On the belly of a toy robot, six lamps should appear as one glowing ring round a rattle. You design the ring. It also has to keep the rattle's clear cover from ever coming out, because there are small beads behind it.

Heights z count forward from the plane where the body shells meet, radii from the belly's axis. The shell's round window is 60.9 mm across. Four bosses for 2.6 mm screws stand at radius 36 mm, at 60, 120, 240 and 300°, and end at z = 12. The same screws hold the rattle's tray, whose arms have their front faces at z = 10.5. The cover's wall has a radius of 20.5 mm, and its flange a radius of 22.5 mm with its top at z = 23. The lamps are 5 mm types at radius 25.5 mm, at 30, 90, 150, 210, 270 and 330°, with tips at z = 12.6.

Drops from 850 mm; 100,000 a year.

The ring must pass light, spread it and act as a lock. Translucent ABS, injection-moulded with an even 1.5 mm wall, does all three.

In section it is an outer wall with a roof that rises inward from z = 23.6 to 25. The outer wall tapers slightly and fills the window with about 0.2 mm of play.

The 5 mm lamps would show as six spots, not as one ring. They stand 25.5 mm apart with their tips only about 10 mm under the roof, so their light would have to spread 51° to each side to meet there, and common 5 mm lamps manage 15 to 30°. The designer of their board is therefore asked for flat surface-mounted lamps instead, about 1 mm high, that shine 60° to each side. They sit at the same six places on the board, whose front face is at z = 4. With their tops at about z = 5, the roof is nearly 18 mm away, and midway between two lamps it still gets at least two thirds of the light that it gets above one. The tray's arms lie in front of these lamps, but midway between them, and the light on its way to the roof there passes about 4 mm beside each arm.

The bore has a radius of 20.8 mm. It clears the cover's wall by 0.3 mm and overlaps its flange by 1.7 mm. The underside slopes down to z = 23.2 over the flange's edge, so a loose cover could rise only about 0.2 mm.

Four ears, 9 mm wide and 1.5 mm thick, fill the space between the bosses and the tray's arms, so the ring needs no screws of its own. The gate sits in one ear, out of sight.

The model, in CadQuery:

```python
"""Light ring. The lit ring. Its inner edge lies over the bead cover's flange."""

import cadquery as cq

CAP_WALL = 1.5
GAP = 0.3
CLEAR_D = 3
RING_R = 30.3
RING_EDGE_Z = 23.6
RING_TOP = 25
RING_EAR_R, RING_EAR_Z, RING_EAR_W, RING_EARS = 36, 12, 9, [60, 120, 240, 300]
CHAMBER_R = 19

RING_BACK, RING_BORE_R = RING_EAR_Z - CAP_WALL, CHAMBER_R + CAP_WALL + GAP


def ear(inner):
    """A screw ear along +x, from that radius outward."""
    plane = cq.Workplane("XY", origin=(0, 0, RING_BACK))
    return (
        plane.center(RING_EAR_R / 2, 0)
        .slot2D(RING_EAR_R + RING_EAR_W, RING_EAR_W)
        .extrude(t)
        .cut(plane.circle(inner).extrude(t))
        .cut(plane.center(RING_EAR_R, 0).circle(CLEAR_D / 2).extrude(t))
    )


t = CAP_WALL
points = [
    (RING_R + 0.05 - t, RING_BACK),
    (RING_R + 0.05, RING_BACK),
    (RING_R - 0.1, RING_EDGE_Z),
    (RING_BORE_R, RING_TOP),
    (RING_BORE_R, RING_TOP - t),
    (RING_R - 0.1 - t, RING_EDGE_Z - t + 0.2),
]
profile = cq.Sketch().polygon(points + points[:1])
for (x, y), r in zip(points, [0, 0, 0.8, 0.4, 0, 0.5]):
    if r:
        profile = profile.reset().vertices(cq.selectors.NearestToPointSelector((x, y, 0))).fillet(r)
profile = profile.reset()

ring = cq.Workplane("XZ").placeSketch(profile).revolve(360, (0, 0, 0), (0, 1, 0))
for a in RING_EARS:
    ring = ring.union(ear(RING_R - t / 2).rotate((0, 0, 0), (0, 0, 1), a))

result = ring
```
